Lifting propeller for a pocket quadcopter, turning anticlockwise seen from above. Heights are from the ground, on the motor's axis.
- Motor shaft: plain, 0.8 mm across, tip at 23.7 mm. The motor pod ends at 20.4 mm.
- Motor: 0.74 mN m at 26,000 rpm.
- Thrust wanted: 13 g.
- Guard struts stand 27.5 mm from the axis at blade height and may bend inward by several millimetres.
- From about 20 mm out, the body's cover lies below the disc, up to 22 mm high.
- It will hit furniture and fingers.
- The moulder fills no wall under 0.7 mm, thin edges apart.
- Users and repairers must be able to pull it off.
- Yearly need: 200,000.

Two blades, 45 mm across together, leave 5 mm to the guard's struts. At 13 g such a disc ideally needs 0.74 W, and the motor gives 0.00074 x 2,723 = 2.0 W, so even a modest blade should do. The thrust is still to be measured.

I mould it in polypropylene, which bends on impact instead of splintering. Tip speed is 61 m/s, and a blade of even section would see about 0.5 x 900 x 61² = 1.7 MPa at its root. This one narrows toward the hub, so I allow for twice that, which is still low for this plastic.

The blades are widest, 7.2 mm, at 13 mm out. Their angle falls from 25° near the hub to about 13° near the tip, since the outer part moves faster. They are about 0.8 mm thick so that they fill, and thin to 0.2 mm at the edges.

The hub starts 0.6 mm above the pod. Three flats in its bore, 0.7 mm across, grip the shaft over 2.4 mm, so it presses on and pulls off.

The part in CadQuery (millimetres):

```python
"""Propeller CCW."""

import math
import cadquery as cq

DRAFT = 1
SNUG = 0.02
SHAFT_PRESS = 0.1
PROP_D, PROP_Z = 45, 24.6
PROP_HUB_D, PROP_NECK_D, PROP_Z0, PROP_NECK_Z, PROP_Z1, PROP_DOME_R = 4.0, 3.3, 21, 22.6, 27.4, 1.5
BLADE = [(0.5, 1.5, 29.5, 0.85), (5, 2.6, 25, 0.85), (9, 3.35, 21, 0.8), (13, 3.6, 17.3, 0.8), (17, 3.2, 15, 0.8), (20.6, 2.1, 13.4, 0.78), (22, 1.15, 12.8, 0.55), (PROP_D / 2, 0.4, 12.6, 0.25)]
AEROFOIL = [(0.05, 0.55), (0.15, 0.92), (0.4, 1), (0.78, 0.92), (0.9, 0.55)]  # share of the chord from the leading edge, and of the thickness
BLADE_EDGE, BLADE_CAMBER_R = 0.2, 22.5  # both edges keep a land
MOTOR_SHAFT = 0.8
MOTOR_SHAFT_L = 4.5
MOTOR_Z = 19.2  # front face of the can


def lean(height, angle=DRAFT):
    return height * math.tan(math.radians(angle))


def blade_middle(spin, angle, y):
    """The height of a blade's cambered middle surface, at a station's pitch angle."""
    return PROP_Z + spin * lean(y, angle) - y**2 / (2 * BLADE_CAMBER_R)


spin = 1

sections = []
for radius, half, angle, thickness in BLADE:
    chord = [(spin * half * (1 - 2 * along), BLADE_EDGE + share * (thickness - BLADE_EDGE)) for along, share in [(0, 0), *AEROFOIL, (1, 0)]]
    top, under = [[(y, blade_middle(spin, angle, y) + way * depth / 2) for y, depth in chord] for way in (1, -1)]
    section = (
        cq.Workplane("YZ", origin=(radius, 0, 0))
        .spline(top)
        .lineTo(*under[-1])
        .spline(under[-2::-1], includeCurrent=True)
        .close()
    )
    sections.append(section.val())
blade = cq.Workplane(obj=cq.Solid.makeLoft(sections))

hub = (
    cq.Workplane("XZ")
    .moveTo(0, PROP_Z0)
    .lineTo(PROP_NECK_D / 2 - 0.05, PROP_Z0)
    .lineTo(PROP_NECK_D / 2, PROP_NECK_Z - 0.5)
    .lineTo(PROP_HUB_D / 2, PROP_NECK_Z)
    .lineTo(PROP_HUB_D / 2, PROP_Z1 - PROP_DOME_R)
    .tangentArcPoint((PROP_HUB_D / 2 - PROP_DOME_R, PROP_Z1), relative=False)
    .lineTo(0, PROP_Z1)
    .close()
    .revolve(360, (0, 0, 0), (0, 1, 0))
)

# three flats grip the shaft
bore_depth = MOTOR_Z + MOTOR_SHAFT_L - PROP_Z0
flats = (
    cq.Workplane("XY", origin=(0, 0, PROP_Z0))
    .polygon(3, (MOTOR_SHAFT - SHAFT_PRESS) / math.cos(math.pi / 3))
    .extrude(bore_depth)
)
bore = (
    cq.Workplane("XY", origin=(0, 0, PROP_Z0))
    .circle((MOTOR_SHAFT - SNUG) / 2)
    .extrude(bore_depth)
    .intersect(flats)
)
lead_in = (
    cq.Workplane("XZ")
    .polyline([(0, PROP_Z0), (MOTOR_SHAFT / 2 + 0.25, PROP_Z0), (0, PROP_Z0 + MOTOR_SHAFT / 2 + 0.25)])
    .close()
    .revolve(360, (0, 0, 0), (0, 1, 0))
)

result = (
    hub.union(blade)
    .union(blade.rotate((0, 0, 0), (0, 0, 1), 180))
    .cut(bore)
    .cut(lead_in)
)
```
